Needed: the body-side half of a toy robot's left forearm, a hollow orange shell that holds upper arm and fist together. Positions are (along from an elbow datum, down), in mm; depths run from the seam toward the body.

- Upper arm: about 25 wide, coming from above, at 102° to the direction of the fist. Its inner face is 12.5 deep and has a 4.35 hole at (3.4, −5.8).
- Fist: a neck 12 wide and 3 deep passes the wrist at 41 along. A flange 16 wide and 6.5 deep lies behind it, from 38.2 to 39.8.
- Outer half: a boss with a 2.1 pilot hole at (30, 0), for a 2.6 × 8 pan-head screw, and a 2 mm hole at (12, 10.2). The screw should not show from outside the arm.
- The child may push the fist with 20 N, 52 from the elbow hole.
- 100,000 a year, closed by hand.

The screw has to be driven from the body side, so this half carries the well: 5.6 mm wide, with a 2.9 mm hole and 1.2 mm of floor under the head. A short dowel beside it lines up the halves before the screw bites.

The elbow is the tight spot. The upper arm's face is 12.5 mm deep and the shell there only about 14.5 mm, so the peg that enters the hole must be short and stands close to the opening's rim. A pad 19 mm across thickens the wall behind it.

Pushing the fist with 20 N gives about 1,040 N mm at the elbow. Pushed up or down, the forearm turns about its elbow pegs, and the edge of the opening meets the upper arm only about 7 mm from their axis, so edge and pegs each take about 150 N. The outer half has a like peg and bears about half of it. The other 75 N shears this 4.2 mm peg at about 5 MPa, which ABS stands. The wall is 1.6 mm round the opening and 1 mm elsewhere, and the elbow's end is solid.

The wrist notch clears the neck by 0.1 mm and traps the flange. Orange ABS is tough enough for the screw, and every feature draws toward the seam or outward, so no side core is needed.

CAD program (CadQuery, mm):

```python
"""Left inner forearm.

u runs down, v along the forearm from the elbow datum, and h from the seam toward the body, so its points are (down, along).
UPPER_ARM, ELBOW and ELBOW_PEG lie in the upper arm's own frame, with u forward and v up.
"""

import math
import cadquery as cq

WALL = 1
FLOOR = 1.2  # under the head of a screw, and where a wall bears load
DRAFT = 1.5  # degrees, on faces that show
RIB_DRAFT = 0.6  # degrees, on ribs, bosses and wells
SHUT_OFF = 3  # degrees, on the edges of openings where the halves of the mould shut on each other
RIB = 0.9
GAP = 0.1  # between pieces that lie on each other
LEAD_IN = 0.4  # length of the tapered tip of a dowel
S = "smooth"  # marks a point that an outline passes without a corner
WELL_D, SCREW_HOLE_D = 5.6, 2.9
DOWEL_D, DOWEL_L = 2, 3  # pins that locate one half on the other
UPPER_ARM_U = 1.5
UPPER_ARM = [(15, 224), (15.2, 202), (13.3, 197.5), (12.7, 184.5), (9, 177), (5, 173.5)]
UPPER_ARM_PLATE, UPPER_ARM_PLATE_H = [(10.7, 211.7), (10.7, 202), (6.5, 197.5), (5, 192.5)], 0.7
UPPER_ARM_SIDE = (17, 0.17)  # depth at the shoulder, and its fall toward the elbow
ARM_WAY_SPREAD = 0.5  # the openings for the upper arm are this much wider at the seam, so that their edges lean
ARM_PEG_D, ELBOW_PEG, ELBOW_BOSS_D, ELBOW_PAD_D = 4.2, (UPPER_ARM_U, 180), 6.4, 19
ELBOW, FOREARM_DIP, FOREARM_OUT = (-3, 175), 12, 3  # the forearm stands a little further out
FOREARM = ((-10, -5, 5, 9.5, 0.7), (-6.5, -9.5, 9, 13.5, 0.7), (2, -12.5, 12.5, 15.7, 0.7), (14, -16, 14, 16.3, 0.7), (26, -16.3, 14.3, 16, 0.68), (36, -15, 14.5, 14.7, 0.64), (41, -14.3, 14.3, 14.3, 0.62))
WRIST = FOREARM[-1][0]
ELBOW_SEAT_V = -6.8  # the elbow's end is solid up to here, as a seat for the upper arm
ELBOW_RIM, ELBOW_RIM_T = (-20, -1.5, -12, 19), 1.6  # the wall is thicker round the opening for the upper arm
FOREARM_SCREW, FOREARM_DOWEL = (0, 30), (10.2, 12)
FOREARM_GUARD = [(-20, 15), (-20, 33), (-6.5, 33), (-6.5, 18), (-10, 15)]
TENON_HALF, TENON_T = 6, 3


def tan(degrees):
    return math.tan(math.radians(degrees))


def polar(centre, r, degrees):
    return (centre[0] + r * math.cos(math.radians(degrees)), centre[1] + r * math.sin(math.radians(degrees)))


def bearing(a, b):
    return math.degrees(math.atan2(b[1] - a[1], b[0] - a[0]))


def both(half):
    """A symmetric outline from its right half."""
    return half + [(-u, v) for u, v in reversed(half) if u]


def moved(outline, du):
    return [(u + du, v) for u, v in outline]


def rect(u0, u1, v0, v1):
    return [(u0, v0), (u1, v0), (u1, v1), (u0, v1)]


def disc(centre, r):
    return [(*polar(centre, r, a), S) for a in range(0, 360, 45)]


def inset(outline, d):
    """The outline with every side moved inward by d."""
    count = len(outline)
    turn = math.copysign(1, sum(outline[i - 1][0] * p[1] - p[0] * outline[i - 1][1] for i, p in enumerate(outline)))
    out = []
    for i, p in enumerate(outline):
        a, b = (polar((0, 0), turn, bearing(*side) + 90) for side in ((outline[i - 1], p), (p, outline[(i + 1) % count])))
        mitre = d / max(1 + a[0] * b[0] + a[1] * b[1], 0.15)
        out.append((p[0] + mitre * (a[0] + b[0]), p[1] + mitre * (a[1] + b[1]), *p[2:]))
    return out


def sides(outline, h):
    """The edges of an outline at h, which is a height or a function of v."""
    points = [cq.Vector(p[0], p[1], h(p[1]) if callable(h) else h) for p in outline]
    if S in outline[0]:
        return [cq.Edge.makeSpline(points, periodic=True)]
    return [cq.Edge.makeLine(a, b) for a, b in zip(points, points[1:] + points[:1])]


def flat(edges):
    return cq.Face.makeFromWires(cq.Wire.assembleEdges(edges))


def flank(low, high):
    """The face between two edges: flat if they lie in one plane, and ruled if not."""
    a, b, c, d = low.startPoint(), low.endPoint(), high.endPoint(), high.startPoint()
    if low.geomType() == "LINE" and abs((b - a).cross(d - a).normalized().dot(c - a)) < 1e-8:
        return cq.Face.makeFromWires(cq.Wire.makePolygon([a, b, c, d], close=True))
    return cq.Face.makeRuledSurface(low, high)


def stack(*levels):
    """A solid through (outline, h) levels."""
    edges = [sides(outline, h) for outline, h in levels]
    flanks = [flank(*pair) for low, high in zip(edges, edges[1:]) for pair in zip(low, high)]
    return cq.Solid.makeSolid(cq.Shell.makeShell([flat(edges[0]), *flanks, flat(edges[-1])]))


def prism(outline, h0, h1, draft):
    """True to the outline at h0, and narrower by the draft toward h1; wider, if the draft is negative."""
    return stack((outline, h0), (inset(outline, abs(h1 - h0) * tan(draft)), h1))


def cone(at, d, h0, h1, draft=0):
    """The same for a circle of diameter d."""
    plane = cq.Plane((*at, h0), (0.6, 0.8, 0), (0, 0, h1 - h0))
    length = abs(h1 - h0)
    if draft:
        body = cq.Solid.makeCone(d / 2, d / 2 - length * tan(draft), length)
    else:
        body = cq.Solid.makeCylinder(d / 2, length)
    return body.moved(plane.location)


def root(grow):
    """Bodies begin a little under the parting, each at a depth of its own."""
    return -2 + 0.3 * grow


def slopes(rows):
    """How fast each size changes at each row; not at all where it turns back."""
    chords = [[(q - p) / (b[0] - a[0]) for p, q in zip(a, b)] for a, b in zip(rows, rows[1:])]
    return [[2 * p * q / (p + q) if p * q > 0 else 0 for p, q in zip(a, b)] for a, b in zip(chords[:1] + chords, chords + chords[-1:])]


FOREARM_SLOPES = slopes(FOREARM)


def eased(v):
    """The row at v, on curves that pass through the given rows and never overshoot them."""
    rows = FOREARM
    v = min(max(v, rows[0][0]), rows[-1][0])
    i = max(k for k in range(len(rows) - 1) if rows[k][0] <= v)
    step = rows[i + 1][0] - rows[i][0]
    t = (v - rows[i][0]) / step
    ends = zip(*rows[i : i + 2], *FOREARM_SLOPES[i : i + 2])
    return [a + t * t * (3 - 2 * t) * (b - a) + step * t * (1 - t) * ((1 - t) * p - t * q) for a, b, p, q in ends][1:]


def section(v, grow):
    """The row at v of the skin that lies grow outside the given one."""
    near = [(eased(v + grow * math.sin(a / 8)), grow * math.cos(a / 8)) for a in range(-12, 13)]
    most = max if grow > 0 else min
    return -most(r - row[0] for row, r in near), most(row[1] + r for row, r in near), most(row[2] + r for row, r in near), eased(v)[3]


def arch(sizes, grow, t):
    """The point (u, h) of a section, from t = -1 at one foot over its crown at 0 to the other foot at 1."""
    u0, u1, h, full = sizes
    s, base = abs(t), root(grow)
    out, up = (3 * a * (1 - a) ** 2 * full + 3 * a * a * (1 - a) + a**3 for a in (s, 1 - s))
    rise = base + (h - base) * up
    return (u0 + u1) / 2 + math.copysign(out, t) * ((u1 - u0) / 2 - rise * tan(DRAFT)), rise


def height(u, v, grow=0):
    sizes = section(v, grow)
    lo, hi = -1, 1
    for _ in range(14):
        middle = (lo + hi) / 2
        lo, hi = (middle, hi) if arch(sizes, grow, middle)[0] < u else (lo, middle)
    return arch(sizes, grow, lo)[1]


def skin(grow=0):
    """The smooth half body through the rows of FOREARM; its flat ends lean in by the draft."""
    first, last = FOREARM[0][0], FOREARM[-1][0]
    fine = [first - grow + (last - first + 2 * grow) * i / 200 for i in range(201)]
    sections = [section(v, grow) for v in fine]
    run = [0]
    for a, b, p, q in zip(fine, fine[1:], sections, sections[1:]):
        run.append(run[-1] + math.hypot(b - a, max(abs(x - y) for x, y in zip(p[:3], q))))
    count, arches = 3 * len(FOREARM), []
    for i in range(count + 1):
        _, v, sizes = min(zip(run, fine, sections), key=lambda spot: abs(spot[0] - run[-1] * i / count))
        shear = tan(DRAFT) * (1 - 2 * i / count)
        arches.append([cq.Vector(u, v + shear * h, h) for u, h in (arch(sizes, grow, k / 8) for k in range(-8, 9))])
    dome = cq.Face.makeSplineApprox(arches, tol=0.02, minDeg=3, maxDeg=3)
    rim = sorted(dome.Edges(), key=lambda edge: edge.positionAt(0.5).z)
    feet, ends = rim[:2], rim[2:]
    sills = [cq.Edge.makeLine(end.startPoint(), end.endPoint()) for end in ends]
    return cq.Solid.makeSolid(cq.Shell.makeShell([dome, flat(feet + sills), *[flat(pair) for pair in zip(ends, sills)]]))


def stamp(rise, outline):
    """A drafted prism that passes through the skin from under it to over rise."""
    spots = {(p[0] + (q[0] - p[0]) * t, p[1] + (q[1] - p[1]) * t) for p in outline for q in outline for t in (0, 0.5)}
    low = min(height(*p) for p in spots) - 1.7
    high = max(height(*p, rise) for p in spots) + 1.7
    spread = max(0.5, (high - low) * tan(1))
    return stack((inset(outline, -spread * 0.6), low if low > 2 else -1.1), (inset(outline, spread * 0.4), high))


def relief(rise, outline):
    """A plate that follows the skin and stands rise above it."""
    return skin(rise).intersect(stamp(rise, outline))


def sleeve(at):
    """The wall round a screw well."""
    return cone(at, WELL_D + 2 * RIB, 0, 70, -RIB_DRAFT)


def screw_way(at):
    return cone(at, WELL_D, FLOOR, 70, -RIB_DRAFT).fuse(cone(at, SCREW_HOLE_D, -1, 2))


def dowel_boss(at):
    return cone(at, DOWEL_D + RIB, 0, 70, -RIB_DRAFT)


def dowel(at):
    stem, tip = DOWEL_D - GAP, LEAD_IN - DOWEL_L
    return cone(at, stem, 0, tip, 1).fuse(cone(at, stem + 2 * tip * tan(1), tip, -DOWEL_L, 40))


def rib(u0, u1, v0, v1, tip=0, top=70):
    return prism(rect(u0, u1, v0, v1), tip, top, -RIB_DRAFT)


def notch(u0, u1, v0, v1, h, draft=RIB_DRAFT):
    """An opening in a wall from the parting up to h, where it has these sizes."""
    return prism(rect(u0, u1, v0, v1), h, -4, -draft)


def upper_arm_depth(v):
    depth, fall = UPPER_ARM_SIDE
    return depth - fall * (UPPER_ARM[0][1] - v)


def upper_arm_body(grow, shift=0, spread=0):
    outline = inset(moved(both(UPPER_ARM), UPPER_ARM_U), -grow)

    def level(less):
        return lambda v: upper_arm_depth(v) - less + grow + shift

    plate = inset(moved(both(UPPER_ARM_PLATE), UPPER_ARM_U), -grow)
    body = stack((inset(outline, -spread), root(grow)), (inset(outline, 0.3), level(4)), (inset(outline, 3.4), level(0)))
    return body.fuse(stack((plate, level(1)), (inset(plate, 0.5), level(-UPPER_ARM_PLATE_H))))


def arm_peg(at, shift=0):
    """A peg of the forearm that keys the upper arm through a hole in its side."""
    return cone(at, ARM_PEG_D, upper_arm_depth(at[1]) + shift - WALL - 0.6, 30, -RIB_DRAFT)


FOREARM_PLACE = cq.Location((*ELBOW, 0), (0, 0, 1), -90 - FOREARM_DIP)  # in the frame of the upper arm
to_forearm = FOREARM_PLACE.inverse

# For the upper arm, and for the fist's tenon.
arm_way = upper_arm_body(0.2, FOREARM_OUT, ARM_WAY_SPREAD).intersect(notch(-30, 30, 160, 196, 20, SHUT_OFF)).moved(to_forearm)
tenon_way = notch(-TENON_HALF - GAP, TENON_HALF + GAP, WRIST - 3, WRIST + 1, TENON_T + GAP, SHUT_OFF)

seat = upper_arm_depth(ELBOW_PEG[1]) + FOREARM_OUT + 0.7
peg = arm_peg(ELBOW_PEG, FOREARM_OUT).fuse(cone(ELBOW_PEG, ELBOW_BOSS_D, seat, 30, -RIB_DRAFT)).moved(to_forearm)

fittings = [
    sleeve(FOREARM_SCREW),
    dowel_boss(FOREARM_DOWEL),
    rib(-12, 12, -12, ELBOW_SEAT_V),
    rib(*ELBOW_RIM, -3).cut(skin(-ELBOW_RIM_T)),
    rib(FOREARM_DOWEL[0], 16, FOREARM_DOWEL[1] - 1.2, FOREARM_DOWEL[1] + 1.2),  # it ties the dowel's boss to the wall
    cone(ELBOW_PEG, ELBOW_PAD_D, seat - 1.3, 30, -RIB_DRAFT).moved(to_forearm),  # the short peg stands near the rim, on a pad
]

below_parting = cq.Workplane("XY").rect(150, 150).extrude(-20)

result = (
    cq.Workplane(obj=skin())
    .union(relief(0.6, FOREARM_GUARD))
    .union(relief(0.6, disc((0, -2), 4.8)))
    .cut(skin(-WALL).cut(*fittings))
    .cut(below_parting)
    .cut(arm_way)
    .cut(tenon_way)
    .union(peg.intersect(skin(-WALL / 3)))
    .union(dowel(FOREARM_DOWEL))
    .cut(screw_way(FOREARM_SCREW))
)
```
